A router's plastic bezel has a shallow recess in its face, which needs a printed, wipeable surface that also shows two lights.

Datum: x from the middle of the bezel, y from its lower edge, in mm.

- Recess floor, lower edge: y 15.5 from the left to x -102.9, 7.5 from x -91 to -32, 23.5 from x -8.3 to the right.
- Upper edge: y 18.5 to x -147, then 31.7 from x -127.4 to the right.
- Straight slopes join these levels; corners have 7 mm radii. The flat floor ends at x ±170. The recess is 3 deep, with a 0.2 radius at the foot of its long walls.
- Six floor openings, 12 x 2.5, centred at x ±24, ±72 and ±120 between y 25.8 and 29.4, must be hidden.
- Lights shine from behind at x -70.5 and -51.5, y 11.5, through floor holes 5.7 x 3.5.
- An opaque adhesive layer, 0.1 thick and open at the lights, lies beneath.
- Print varies by model; 100,000 a year.

One unbroken sheet leaves no edge round the lights to trap dirt. Clear PC film suits this: it is printed on the back, where wiping cannot reach the ink, and its velvet front diffuses the lights. At 0.25 mm it has to span openings only 3.5 mm wide at most, which are those at the lights.

The outline follows the recess with 0.3 mm of room along the long edges, which clears the 0.2 mm radius at the foot of the walls. At the ends the room is 0.5 mm, so the film is about 339 mm long. It is 2.4 mm high at the left, 23.6 mm round the lights and 7.6 mm at the right. Above and below the floor openings, 2 mm of film remains to bond.

The piece is cut from the roll on a steel-rule die, and its end corners are rounded to 0.5 mm. A new model needs only new print.

The model, in CadQuery:

```python
"""Overlay."""

from math import radians, tan
import cadquery as cq

LENGTH, HEIGHT = 343, 43.9  # under the 44.45 of one rack unit (EIA-310)
DEPTH, WALL = 15, 2.5
GRAIN_DRAFT = 3  # degrees by which the bezel's end walls lean inward toward its face
RECESS_DEPTH = 3
END_GROOVE = 0.8  # notches the outline and runs on down both ends
STEP_ANGLE, STEP_R = 34, 7
TAIL_LOW, TAIL_HIGH = 15.5, 18.5  # narrow tail at the left
FIELD_LOW, FIELD_HIGH = 7.5, 31.7  # wide field with the windows
STRIP_LOW = 23.5  # long strip at the right
TAIL_END, FIELD_START, FIELD_END = -147, -91, -32
FLOOR = DEPTH - RECESS_DEPTH
FILM = 0.25
FILM_ROOM, FILM_END_ROOM, FILM_R = 0.3, 0.5, 0.5


def lean(height, angle):
    return height * tan(radians(angle))


def recess_outline(grow):
    """The stepped outline of the recess, running out past both ends."""
    end, run = LENGTH / 2 + WALL, 1 / tan(radians(STEP_ANGLE))
    lower = [(-end, TAIL_LOW), (FIELD_START - run * (TAIL_LOW - FIELD_LOW), TAIL_LOW), (FIELD_START, FIELD_LOW),
             (FIELD_END, FIELD_LOW), (FIELD_END + run * (STRIP_LOW - FIELD_LOW), STRIP_LOW), (end, STRIP_LOW)]
    upper = [(end, FIELD_HIGH), (TAIL_END + run * (FIELD_HIGH - TAIL_HIGH), FIELD_HIGH),
             (TAIL_END, TAIL_HIGH), (-end, TAIL_HIGH)]
    outline = cq.Wire.makePolygon([cq.Vector(x, y, 0) for x, y in lower + upper], close=True)
    steps = [v for v in outline.Vertices() if abs(v.X) < LENGTH / 2]
    return outline.fillet2D(STEP_R, steps).offset2D(grow, "intersection")


length = LENGTH - 2 * (END_GROOVE + lean(FLOOR, GRAIN_DRAFT) + FILM_END_ROOM)

overlay = (
    cq.Workplane("XY")
    .newObject(recess_outline(-FILM_ROOM))
    .toPending()
    .extrude(FILM)
    .intersect(cq.Workplane("XY").rect(length, 2 * HEIGHT).extrude(FILM))
    .edges("|Z and (<X or >X)")
    .fillet(FILM_R)
)

result = overlay
```
